Welders change the front protective glass of a handheld laser welding head in two minutes, without tools and often in gloves. This piece holds the glass in its drawer and has to release it by hand.

Measure from the back face of the glass, on the beam axis. The glass is 20 mm in diameter. Behind it the drawer has a 20.1 mm bore, with an undercut of 21.6 mm diameter from 0.5 to 2.5 mm. Two entries, 7 mm wide, lead into the undercut at left and right. The drawer's back face is at 3.7 mm, and nothing may stand beyond it, because the drawer slides down a close slot.

A rubber ring of 17 mm bore and 1 mm cord goes between this piece and the glass, to press the glass onto its seal. Keep 15 mm clear for the beam. The need is 1,500 a year, plus spares.

A quarter turn is quicker than a thread and cannot be cross-started, so I use a ring with two lugs. It is turned from stainless 303 and milled between the lugs. Stainless stands up to being turned at every glass change.

The lugs measure 21.4 mm across. They pass the entries, then turn under the shoulder of the 20.1 mm bore and catch 0.65 mm on each side. They are 1.65 mm thick.

In front of them a 17.3 mm nose carries the rubber ring in a space 0.85 mm long. The 1 mm cord is squeezed by 15%, which presses the glass and gives the friction that keeps the lugs from turning back. The nose ends 0.2 mm short of the glass. A gap of 0.05 mm would be too little: such windows are commonly ±0.1 mm in thickness, and one that is 0.1 mm over would meet the steel 0.05 mm before the lugs can pass under the shoulder, so the ring wouldn't turn in and might chip the glass. With 0.2 mm, such a glass still has 0.1 mm free, and the nose, 0.65 mm long, reaches past the middle of the cord. Windows of ±0.1 mm squeeze the cord by 5 to 25%, and 5% is too little: it is 0.05 mm, while the cord itself may be 0.08 mm thin, so a thin glass can lie loose and the lugs can turn back. The glass must therefore be ordered 3.0 to 3.1 mm thick. That squeezes a full cord by 15 to 25%, and a thin one still by at least 0.07 mm.

The 15.5 mm bore leaves the beam free. A slot 3 mm wide and 1 mm deep across the back is for the fingers; in gloves that still has to be tried. The ring ends 0.1 mm below the drawer's face.

CAD program (OpenSCAD, mm):

```openscad
// Window retainer.

$fn = 180;
eps = 0.01;

GLASS_D = 20;
WINDOW_T = 3;  // ordered 3.0 to 3.1 thick, so that the cushion is always squeezed
WINDOW_THICK = 8;
WINDOW_LIP = 0.8;  // the lip that the glass or its seal lies on
SEAL_FLANGE = 0.5;
CUSHION = 0.85;
NOSE_GAP = 0.2;  // clears a glass that is 0.1 over
LUG_D = 21.4;
LUG_X = 6.8;

GLASS_X = WINDOW_LIP + SEAL_FLANGE;
RETAINER_X = GLASS_X + WINDOW_T;
LUG_BACK = LUG_X - RETAINER_X;
RETAINER_L = WINDOW_THICK - RETAINER_X - 0.1;
RETAINER_BORE = 15.5;

// (x, diameter), from front to back
RETAINER_OUTSIDE = [
    [NOSE_GAP, 17.3], [CUSHION, 17.3], [CUSHION, LUG_D],
    [LUG_BACK, LUG_D], [LUG_BACK, 19.6], [RETAINER_L, 19.6]
];
RETAINER_INSIDE = [[RETAINER_L, RETAINER_BORE], [NOSE_GAP, RETAINER_BORE]];

// Revolves (x, diameter) points about the z axis, with x along z.
module spin(points) {
    rotate_extrude()
        polygon([for (p = points) [p[1] / 2, p[0]]]);
}

// Slot with round ends, along an arc round the z axis.
module arc_slot(radius, width, middle, half, height) {
    rotate(middle - half)
        rotate_extrude(angle = 2 * half)
            translate([radius - width / 2, 0])
                square([width, height]);
    for (end = [-half, half])
        rotate(middle + end)
            translate([radius, 0, 0])
                cylinder(d = width, h = height);
}

module between_lugs() {
    for (middle = [0, 180])
        arc_slot(GLASS_D / 2 + 1.5, 3, middle, 68, LUG_BACK + eps);
}

module finger_slot() {
    translate([-13, -1.5, RETAINER_L - 1])
        cube([26, 3, 1 + eps]);
}

module retainer() {
    rotate([90, 0, 90])
        difference() {
            spin(concat(RETAINER_OUTSIDE, RETAINER_INSIDE));
            between_lugs();
            finger_slot();
        }
}

retainer();
```
